- The part of a table clamp that touches the work. It must slide down, and rock to lie flat.
- Datum: the 12 mm main pin on which it hangs, x away from the clamp's post.
- Between its sides: a stack 25.1 mm wide on the pin. The pin's heads are 31.4 mm apart, and the pad must stay free between them.
- Two cams, each 4 mm wide, press on it from inside, 8.75 mm either side of the middle and at x = -6 to -8 mm. Their edge goes from 17.4 to 26.8 mm below the pin.
- Without work the pad must hang clear of the cams.
- Load: 5,000 N, at worst on a narrow bar along x under the middle.
- Hot work and spatter. 10,000 a year.

A U of 2.5 mm strip does it in one piece: 26 mm inside for the stack, 31 mm outside for the pin. A progressive die slots, notches and bends S355, which is then case-hardened against the cams and the work.

Each side has a slot 12.6 mm wide, with 16.5 mm between its end centres. Hanging free, the inside of the sole is 29 mm below the pin, clear of the cams. To meet the open cams it slides up 11.8 mm, so the slot never limits it. The slots end over 4 mm above the bends.

The sole is 47 mm long and shifted 6 mm toward the post, which puts the cams near its middle. Over a narrow bar it bends: 2,500 × 8.75 / (47 × 2.5² / 6) = 450 MPa, if the whole length shares the load. That is its weak spot, and it may dish there.

The part in OpenSCAD (millimetres):

```openscad
// Pad.

$fn = 96;

eps = 0.01;

PAD_L = 47;
PAD_W = 31;
PAD_T = 2.5;
PAD_BEND_R = 2;
PAD_OFFSET = 6;
PAD_TOP = [-1, 2, 13];  // x, z, radius
SOLE_Z = -31.5;  // with no work under it, the pad hangs at the end of its slots
SLOT_W = 12.6;
SLOT_ANGLE = 100;
SLOT_L = 16.5;

// Sheet bent up at both sides of the sole, seen along x.
module section() {
    bend = PAD_BEND_R + PAD_T;
    core = [PAD_W - 2 * bend, 2 * PAD_L - 2 * bend];
    translate([0, SOLE_Z + PAD_L])
        difference() {
            offset(r = bend) square(core, center = true);
            offset(r = PAD_BEND_R) square(core, center = true);
        }
}

// A cheek above its bend: front, rounded top, rear; straight down to the sole.
module pad_cheek() {
    hull() {
        translate([PAD_TOP[0], PAD_TOP[1]])
            circle(r = PAD_TOP[2]);
        translate([-PAD_L / 2 - PAD_OFFSET, SOLE_Z - eps])
            square([PAD_L, PAD_T + PAD_BEND_R + eps]);
    }
}

module slot() {
    rotate(SLOT_ANGLE)
        hull()
            for (x = [-SLOT_L, 0])
                translate([x, 0])
                    circle(d = SLOT_W);
}

module pad() {
    intersection() {
        rotate([90, 0, 90])
            linear_extrude(height = 2 * PAD_L, center = true)
                section();
        rotate([90, 0, 0])
            linear_extrude(height = 2 * PAD_W, center = true)
                difference() {
                    pad_cheek();
                    slot();
                }
    }
}

pad();
```
